- Pivot shaft of the crank that tensions a heavy vehicle's track.
- Datum: the crank's inner face, to which it is joined; distances run inward.
- A lip seal for a 180 mm shaft runs from 16.5 to 28.5.
- Two flanged bushes, bored 140 before pressing in with 0.09 of interference, lie from 30.5 to 108 and from 166 to 243.5.
- A worm wheel from 244 to 313.8 turns and holds the shaft. Its socket is 120 in diameter with two flats 96 apart, and it must be kept from sliding off.
- Worst load: 306 kN across the axis, 280 mm outside the datum and 60 mm off centre, so 18.4 kN m of torque.
- It turns only when the track is adjusted. Ten a year.

Bending rules. At the middle of the outer bush the lever is 353 mm, so 108 kN m acts on a journal of 139.8: 403 MPa. That calls for 42CrMo4, quenched and tempered, and a solid shaft.

It is turned in three lands. A 180 collar, 30 long, carries the seal and stops against the outer bush with 0.5 of play. Its end is bevelled 12 mm for the weld to the crank, which sees about 340 MPa at the peak load and is the tightest spot. The journal is 214 long and 0.2 under the bushes' bore, because pressing in closes them.

The last 70 mm is 119.9 across with two flats milled to 95.9, an easy fit in the worm wheel. A tapped M20 hole in the end, 40 deep, takes the bolt of a keeper disc.

The model, in CadQuery:

```python
"""Crank shaft. Z = 0 is the crank's inner face; the shaft runs inward along -Z, so the brief's distances are negative here."""

import cadquery as cq

ARM_U = 1120
HOUSING_U = 884
BUSH_FLANGE = 7.5
COLLAR_L = 30
JOURNAL_PLAY = 0.2
WELD_BEVEL = 12
CRANK_JOURNAL = 140
CRANK_COLLAR = 180
CRANK_END = 70
CRANK_END_D = 120
CRANK_FLATS = 96
EDGE = 1

JOURNAL_L = ARM_U - COLLAR_L - HOUSING_U + BUSH_FLANGE + 0.5
CRANK_TIP = -COLLAR_L - JOURNAL_L - CRANK_END
across = CRANK_FLATS - 0.1

# A collar's end is bevelled for the weld that joins it to its arm.
collar = (
    cq.Workplane("XY", origin=(0, 0, -COLLAR_L))
    .circle(CRANK_COLLAR / 2)
    .extrude(COLLAR_L)
    .faces("<Z").edges().chamfer(EDGE)
    .faces(">Z").edges().chamfer(WELD_BEVEL)
)

journal = (
    cq.Workplane("XY", origin=(0, 0, -COLLAR_L - JOURNAL_L))
    .circle((CRANK_JOURNAL - JOURNAL_PLAY) / 2)
    .extrude(JOURNAL_L)
    .faces("<Z").edges().chamfer(EDGE)
)

flats = cq.Workplane("XY", origin=(0, 0, CRANK_TIP)).rect(across, 2 * across).extrude(CRANK_END)
end = (
    cq.Workplane("XY", origin=(0, 0, CRANK_TIP))
    .circle((CRANK_END_D - 0.1) / 2)
    .extrude(CRANK_END)
    .faces("<Z").edges().chamfer(EDGE)
    .intersect(flats)
)

bore = cq.Workplane("XY", origin=(0, 0, CRANK_TIP)).circle(20 / 2).extrude(40)

result = collar.union(journal).union(end).cut(bore)
```
